Please design the lid that closes a servo motor's encoder chamber. The customer's workshop opens it whenever the encoder is changed, so it must come off with a hand key and seal again afterwards.

Datum is the rear face of the block it closes, on the shaft axis with Y up. The chamber there is a 42 mm bore with a 0.5 mm chamfer. Four M2.5 threads, 6.5 mm deep, lie at (±21.3, ±12.5). The encoder's gear case, 34 mm across, stands 0.3 mm out of the chamber and needs 1 mm of air all round. Connector caps overhang the lid from 34 mm above the axis.

Conditions: flour dust and splashes to IP64, about 100 °C, no load except handling. Quantity: 1,500 a year.

A slice of square aluminium bar, turned on both sides and drilled, needs no tool and stands the heat. At 50 mm square with corners turned to 60 mm, it stays well below the connector caps.

The lid is 4 mm thick. A 38 mm hollow leaves a 2 mm floor, so the gear case has 1.7 mm of air behind it and 2 mm around it.

A 4 mm spigot centres the lid in the chamber and carries the O-ring. Its groove leaves 0.8 mm for a 1 mm cord, so the ring is squeezed by a fifth however often the lid is opened. The seal does not depend on how hard the screws are pulled.

Four M2.5 × 8 button-head screws reach 5.5 mm into the threads. Their heads are sunk 1.5 mm and lie flush.

The model, in FreeCAD:

```python
"""Rear cover."""

import FreeCAD as App
import Part
from FreeCAD import Vector

SPIGOT_PLAY = 0.03  # comes off each spigot
LEAD_IN = 0.5
GROOVE_W = 1.4
GROOVE_DEEP = 0.8
GROOVE_FROM = 1.4  # from the joint face to a spigot's groove
CLEAR = {2.5: 2.9, 3: 3.4}
COUNTERBORE = {2.5: 5, 3: 6}
BODY_W = 50
BODY_CORNER_D = 60
CAVITY_D = 42
COVER_T = 4
COVER_WALL, COVER_SPIGOT_L, COVER_BORE = 2, 4, 38
COVER_SCREW_AT, COVER_SINK = (21.3, 12.5), 1.5  # M2.5 x 8


def four(spot):
    """A place and its three mirror images."""
    return [(i * spot[0], j * spot[1]) for i, j in ((1, 1), (-1, 1), (-1, -1), (1, -1))]


def spigot(bore, length):
    """A solid spigot with its O-ring groove and lead-in, from the joint face outward."""
    r, floor = (bore - SPIGOT_PLAY) / 2, bore / 2 - GROOVE_DEEP
    groove_end = GROOVE_FROM + GROOVE_W
    root = Part.makeCylinder(r, GROOVE_FROM)
    groove = Part.makeCylinder(floor, GROOVE_W, Vector(0, 0, GROOVE_FROM))
    land = Part.makeCylinder(r, length - LEAD_IN - groove_end, Vector(0, 0, groove_end))
    lead_in = Part.makeCone(r, r - LEAD_IN, LEAD_IN, Vector(0, 0, length - LEAD_IN))
    return root.multiFuse([groove, land, lead_in]).removeSplitter()


def body(length, z):
    """A length of the body's outline, from z up."""
    block = Part.makeBox(BODY_W, BODY_W, length, Vector(-BODY_W / 2, -BODY_W / 2, z))
    return block.common(Part.makeCylinder(BODY_CORNER_D / 2, length, Vector(0, 0, z)))


cover = body(COVER_T, -COVER_T)
# spigot and hollow
cover = cover.fuse(spigot(CAVITY_D, COVER_SPIGOT_L)).removeSplitter()
cover = cover.cut(Part.makeCylinder(COVER_BORE / 2, COVER_T + COVER_SPIGOT_L, Vector(0, 0, COVER_WALL - COVER_T)))
# screw holes, counterbored from the rear
for x, y in four(COVER_SCREW_AT):
    cover = cover.cut(Part.makeCylinder(CLEAR[2.5] / 2, COVER_T + 1, Vector(x, y, -COVER_T)))
    cover = cover.cut(Part.makeCylinder(COUNTERBORE[2.5] / 2, COVER_SINK, Vector(x, y, -COVER_T)))

result = cover.removeSplitter()
Part.show(result)
```
